Cables and water hoses leave a bioreactor's control cabinet through its right side, which is wiped with ethanol and may weigh 3 kg. From the cabinet's front left corner at bench level (x right, y back, z up), its outer face is x 370, from y 98 to 378.5 and z 15 to 700; floor and roof end at x 368.5, front and rear sheets end at x 350, flush with it, a pump bay bears on y 98, and a cover's M4 screws stand at x 358, z 130, 380 and 630. At y/z it takes M16 sockets at 207/581, 252/581, 207/498, 252/498 and 208/88, M10 fittings at 207/640, 252/640, 210/52, 237/90, 267/90, 237/52 and 267/52, with a 94 x 90 plate outside round 238/61, M6 hangers at 123/160 and 357/160 and an M4 jack at 252/655, for 300 cabinets a year.

Fifteen holes of four sizes in one face suit laser cutting, which needs no punch for any of them at 300 a year. The wall is 1.5 mm DC01 steel with two bends, powder-coated once the case is welded. At about 0.215 m² x 11.8 kg/m² it weighs 2.5 kg, where 2 mm sheet would weigh 3.4 kg.

Both long edges turn in by 20 mm and reach x 350, where the neighbouring sheets end, so front and back are each closed in one plane. The front flange also backs the end of the pump bay. The rear one holds clinch nuts for the cover's screws, in 5.4 mm holes that start 6 mm from the bend.

Holes are 0.4 to 0.6 mm larger than the threads that pass them: 16.4, 10.4, 6.6 and 4.4 mm. In the side itself the nearest hole to a bend is the rear hanger's, 15 mm away, so bending leaves them all round.

The model, in build123d:

```python
"""Right wall."""

from build123d import *

WIDTH, DEPTH, TOP, FLOOR = 370, 380, 700, 15
SHEET, BEND_R, FLANGE = 1.5, 1.5, 20
CORNER = 98                                 # what the pump bay takes off front and side
BACK = DEPTH - SHEET
COVER_SCREWS = [(x, z) for x in (12, WIDTH - 12) for z in (130, 380, 630)]
PH, OXYGEN, GROUND_JACK = (207, 640), (252, 640), (252, 655)
TEMP, LEVEL, MOTOR, ENCODER = (207, 581), (252, 581), (207, 498), (252, 498)
HANGERS = [(123, 160), (357, 160)]
HEATER, WATER_VALVE = (208, 88), (210, 52)
COUPLINGS = [(237, 90), (267, 90), (237, 52), (267, 52)]
CUT = Mode.SUBTRACT
UP = (0, 0, 1)


def pierce(plane, d, at, depth=SHEET):
    with BuildSketch(plane, mode=Mode.PRIVATE) as holes, Locations(*at):
        Circle(d / 2)
    extrude(holes.sketch, depth, both=True, mode=CUT)


def folded(plane, path, depth):
    """Sheet with square bends; the metal lies to the left of the path."""
    path = [Vector(p) for p in path]
    left = [Vector(UP).cross(b - a).normalized() * SHEET for a, b in zip(path, path[1:])]
    other = [p + a + b for p, a, b in zip(path, [Vector()] + left, left + [Vector()])]
    with BuildSketch(plane, mode=Mode.PRIVATE) as strip:
        Polygon(*path, *other[::-1], align=None)
        for k in range(1, len(path) - 1):
            outer, inner = (path[k], other[k]) if left[k - 1].cross(left[k]).Z > 0 else (other[k], path[k])
            fillet(strip.vertices().sort_by_distance(inner)[0], BEND_R)
            fillet(strip.vertices().sort_by_distance(outer)[0], BEND_R + SHEET)
    extrude(strip.sketch, depth, dir=plane.z_dir)


with BuildPart() as wall:
    folded(Plane.XY.offset(FLOOR), [(WIDTH - FLANGE, CORNER), (WIDTH, CORNER), (WIDTH, BACK), (WIDTH - FLANGE, BACK)], TOP - FLOOR)
    face = Plane.YZ.offset(WIDTH)
    pierce(face, 16.4, [TEMP, LEVEL, MOTOR, ENCODER, HEATER])
    pierce(face, 10.4, [PH, OXYGEN, WATER_VALVE] + COUPLINGS)
    pierce(face, 6.6, HANGERS)
    pierce(face, 4.4, [GROUND_JACK])
    pierce(Plane.XZ.offset(-BACK), 5.4, COVER_SCREWS[3:])

result = wall.part
```
